Under the plates of a print head hangs a square tube with the hot end at its foot. You are to design what joins the tube to the plates.

Measure from the underside of the lower plate, on the filament's axis. The plate is 3 mm thick and takes two 2.9 x 16 tapping screws from above, at (0, ±20). It also has an 8 mm hole for wires at (-17.3, 10). The tube is 60 mm square outside and 54 mm inside; its upper end is at z = -14. It is brittle plastic, with one hole for a 2.9 x 16 screw in each y face, at x = 0, z = -22. A 4 mm liner carries the filament down the axis.

The extruder above pushes the filament with up to 140 N, and that pulls the tube down. Warm air, no direct heat. Five a year.

The filament's push becomes a pull of 70 N on each upper screw. They reach 13 mm into the cap, in 2.3 mm pilot holes 15 mm deep, which is easy work in nylon.

A block 60 mm square and 14 mm thick fills the space between plate and tube, flush with the tube's sides. Below it a spigot of 53.5 mm enters the tube by 16 mm with 0.25 mm of play on each side, and its end is chamfered to start easily. Bare, the spigot doesn't keep the tube upright: 0.5 mm of play in all over 16 mm lets it lean by 1.8°, or 3.5 mm at the tube's foot. The two side screws lie on one line, so the tube could rock about them, and only their grip and the block's underside would hold it back. So the spigot is wrapped in polyester tape before the tube goes on. Four turns of 0.06 mm make 0.24 mm on each side; add or take off a turn until it pushes in without shake, and prick the tape through at the side screws' holes. I don't draw the spigot closer instead: print and tube can each be a few tenths out, and a tight spigot could split the tube. With the tape on, the side screws only have to hold the tube on. Their pilot holes sit halfway down the spigot, below the ends of the upper screws.

A 6 mm bore passes the liner and an 8 mm one the wires, in line with the plate's hole. The side screws end 14 mm from the axis, well clear of the liner. I sinter it from PA12, which needs no tool for five pieces.

CAD program (build123d, mm):

```python
"""Column cap."""

import math
from build123d import *

SLIP = 0.25
PILOT = {2.2: 1.8, 2.9: 2.3, 3.5: 2.8, 4.2: 3.3}                           # tapping screw: pilot hole


def polar(radius, angle, centre=(0, 0)):
    turn = math.radians(angle)
    return (centre[0] + radius * math.cos(turn), centre[1] + radius * math.sin(turn))


def grid(xs, ys):
    return [(x, y) for x in xs for y in ys]


def both(size):
    return (-size, size)


def turned_by(points, angle):
    return [polar(math.hypot(x, y), math.degrees(math.atan2(y, x)) + angle) for x, y in points]


COLUMN_W, COLUMN_WALL, COLUMN_Z, COLUMN_TURN, SPIGOT_L = 60, 3, (-133, -14), 60, 16
COLUMN_CAP_SCREWS, FILAMENT_HOLE = grid((0,), both(20)), 6
HEAD_WIRE_AT = polar(20, COLUMN_TURN + 150)
CUT = Mode.SUBTRACT
ACROSS = {"x": (Plane.YZ, (1, 0, 0)), "y": (Plane.XZ, (0, 1, 0)), "z": (Plane.XY, (0, 0, 1))}


def outline(points):
    face = Face(Wire.make_polygon(points))
    return face if face.normal_at().Z > 0 else Face(Wire.make_polygon(points[::-1]))


def prism(sketch, span, axis="z", mode=Mode.ADD):
    """Extrudes a sketch, or an outline's points, between two places on an axis."""
    plane, way = ACROSS[axis]
    sketch = outline(sketch) if isinstance(sketch, list) else sketch
    start = sketch.moved(Location(Vector(way) * min(span)) * plane.location)
    extrude(start, amount=abs(span[1] - span[0]), dir=way, mode=mode)


def block(x, y, z, mode=Mode.ADD):
    with Locations((min(x), min(y), min(z))):
        Box(*(abs(b - a) for a, b in (x, y, z)), align=Align.MIN, mode=mode)


def boss(d, span, at=((0, 0),), axis="z", mode=Mode.ADD):
    prism(Sketch([Face(Wire.make_circle(d / 2, Plane((*p, 0)))) for p in at]), span, axis, mode)


def holes(d, span, at=((0, 0),), axis="z"):
    boss(d, span, at, axis, CUT)


def rounded(x, y, radius):
    face = outline([(x[0], y[0]), (x[1], y[0]), (x[1], y[1]), (x[0], y[1])])
    return face.fillet_2d(radius, face.vertices())


SPIGOT = both(COLUMN_W / 2 - COLUMN_WALL - SLIP)     # bare; tape fills the slip when the tube is fitted
COLUMN_SCREW_Z = (COLUMN_Z[0] + SPIGOT_L / 2, COLUMN_Z[1] - SPIGOT_L / 2)

with BuildPart() as cap:
    block(both(COLUMN_W / 2), both(COLUMN_W / 2), (COLUMN_Z[1], 0))
    prism(rounded(SPIGOT, SPIGOT, 2), (COLUMN_Z[1] - SPIGOT_L, COLUMN_Z[1]))
    chamfer(cap.edges().group_by(Axis.Z)[0], 0.8)
    holes(FILAMENT_HOLE, (COLUMN_Z[0], 0))
    holes(8, (COLUMN_Z[0], 0), turned_by([HEAD_WIRE_AT], -COLUMN_TURN))
    holes(PILOT[2.9], (-15, 0), COLUMN_CAP_SCREWS)
    holes(PILOT[2.9], SPIGOT, [(0, COLUMN_SCREW_Z[1])], "y")

result = cap.part
```
